A water mast stands on a robot's sheet-metal lid, and the lid alone is too thin to hold it. Design the stiffener that goes underneath.

- The lid is 2 mm aluminium, flat and 260 mm wide, with flanges bent down at its edges.
- The mast's foot sits on top. Four M6 screws come down through the lid in a rectangle 54 mm across the robot by 36 mm along it.
- One of these screws goes on through to carry an eye nut below.
- The lid's gasket leaves an opening 228 mm wide.
- Load: a moment of 25 N m on the mast, from any direction, as a hose pulls on its arm.
- No water may pass the screw holes into the electrical bay below.
- Outdoors; the lid is opened for every battery change.
- Yearly need: 300.

The plate has to carry the moment from the middle of the lid towards its stiff edges, so it is long across the lid: 216 mm, which leaves 6 mm to the gasket on each side. Over that length 25 N m becomes a pair of forces of about 116 N.

It is laser cut from 6 mm 6061. The thickness gives six turns of M6 thread, so no loose nuts are needed under the lid. With the moment across the 36 mm spacing, each of two screws pulls 25 / 0.036 / 2 = 350 N.

Two windows of 48 x 68 mm save about 0.1 kg. The strips left beside each are 32 mm wide in all. They bend at 116 N × 62 mm = 7.2 N m, or 37 MPa, even if the lid gives no help.

The plate is bonded to the lid over its whole face. The bond shares the load with the sheet and keeps water from spreading between the two. It does not close the threads, which run right through the plate, so all four screws are set in anaerobic thread sealant to keep the bay dry. It is tumbled and anodised.

CAD program (build123d, mm):

```python
"""Backing plate. Bonded under the lid, it takes the mast's screws and leads the mast's moment towards the lid's flanges."""

from build123d import *

MAST_SCREWS = (54, 36)
BACKING, BACKING_WINDOW, BACKING_SPAN = (216, 100, 6), (48, 68), 140


def grid(wide, long):
    return [(a * wide / 2, b * long / 2) for a in (1, -1) for b in (1, -1)]


with BuildPart() as plate:
    with BuildSketch():
        RectangleRounded(*BACKING[:2], 8)
        with GridLocations(BACKING_SPAN, 0, 2, 1):
            RectangleRounded(*BACKING_WINDOW, 8, mode=Mode.SUBTRACT)
        with Locations(*grid(*MAST_SCREWS)):
            Circle(6 / 2, mode=Mode.SUBTRACT)  # M6
    extrude(amount=BACKING[2])

result = plate.part
```
